Each pair of wheels on our pool robot turns freely on one fixed axle through the body. All stations are from the axle's middle, the same on both sides. The body carries it in hubs with 8.1 mm bores, whose outer faces lie at 129.4 mm. The axle must not wander sideways by more than about 1 mm. A 1.6 mm thrust washer with an 8.4 mm bore sits from 131.1 to 132.7 mm. The wheel's 8.3 mm bore runs from 133 to 159.5 mm, and the wheel must be held on there, removable with a screwdriver, with a little end play. The tyre meets the ground at 152 mm. Worst load: the robot full of water is set down on one axle, 71 N on each wheel. There is no grease, only pool or salt water. Make 100,000 a year.

The axle runs wet and unpainted under plastic wheels, so it has to resist chlorides and stay smooth. I use bright 8 mm bar of stainless 316. The bar's own surface is the bearing, and only the ends and the clip grooves are turned.

It is 319.6 mm long, so each end stands 0.3 mm beyond the wheel's bore. A washer screwed against the end then holds the wheel without pinching it. The ends have M4 threads, 11 mm deep in 14 mm drillings.

One screwdriver alone can't free a wheel: nothing keeps the round axle from turning in its hubs, so it spins with the screw. A second screwdriver in the far screw lets one wheel come off. With plain ends nothing would then hold the axle for the other, so each end has a slot milled across its face, 1.4 mm wide and 2 mm deep, and a flat 1.2 mm blade in the bared slot holds it. The slot reaches 1.7 mm into the wheel's bore, so its edges are deburred.

A groove at 130 mm, 0.96 mm wide and 7 mm across, takes a standard clip just outside each hub. The 0.6 mm between hub and groove absorbs scatter in the moulded body's width.

The groove is the weakest section: 71 N x 22 mm over a section modulus of 33.7 mm³ is 46 MPa, low for this steel. The 0.5 mm end chamfers lead the wheels on.

CAD program (build123d, mm):

```python
"""Axle."""

import functools
from build123d import *

AXLE_D = 8
WHEEL_X = 133
WELL_FLOOR = 26.5
CLIP_D = 7
CLIP_GROOVE = 0.96
AXLE_END = WHEEL_X + WELL_FLOOR + 0.3
AXLE_TAP = 11
AXLE_DRILL = 14
SLOT_W = 1.4  # takes a flat 1.2 mm blade
SLOT_DEPTH = 2
HUB_X = 130


def outline(points, plane=Plane.XY):
    return Wire.make_polygon([plane.from_local_coords(p) for p in points])


def turned(points):
    """A solid of revolution about Z from its half section, as (r, z)."""
    return Solid.revolve(Face(outline(points, Plane.XZ)), 360, Axis.Z)


@functools.cache
def make_axle():
    r = AXLE_D / 2
    with BuildPart() as axle:
        groove = [(r, HUB_X), (CLIP_D / 2, HUB_X), (CLIP_D / 2, HUB_X + CLIP_GROOVE), (r, HUB_X + CLIP_GROOVE)]
        end = [(r, AXLE_END - 0.5), (r - 0.5, AXLE_END), (2, AXLE_END), (2, AXLE_END - AXLE_TAP), (1.65, AXLE_END - AXLE_TAP), (1.65, AXLE_END - AXLE_DRILL), (0, AXLE_END - AXLE_DRILL - 0.6)]
        half = groove + end
        add(turned([(x, -z) for x, z in half[::-1]] + half))
        with Locations((0, 0, -AXLE_END), (0, 0, AXLE_END)):  # slots to hold the axle by, deburred
            Box(AXLE_D + 2, SLOT_W, 2 * SLOT_DEPTH, mode=Mode.SUBTRACT)
    return axle.part


result = make_axle()
```
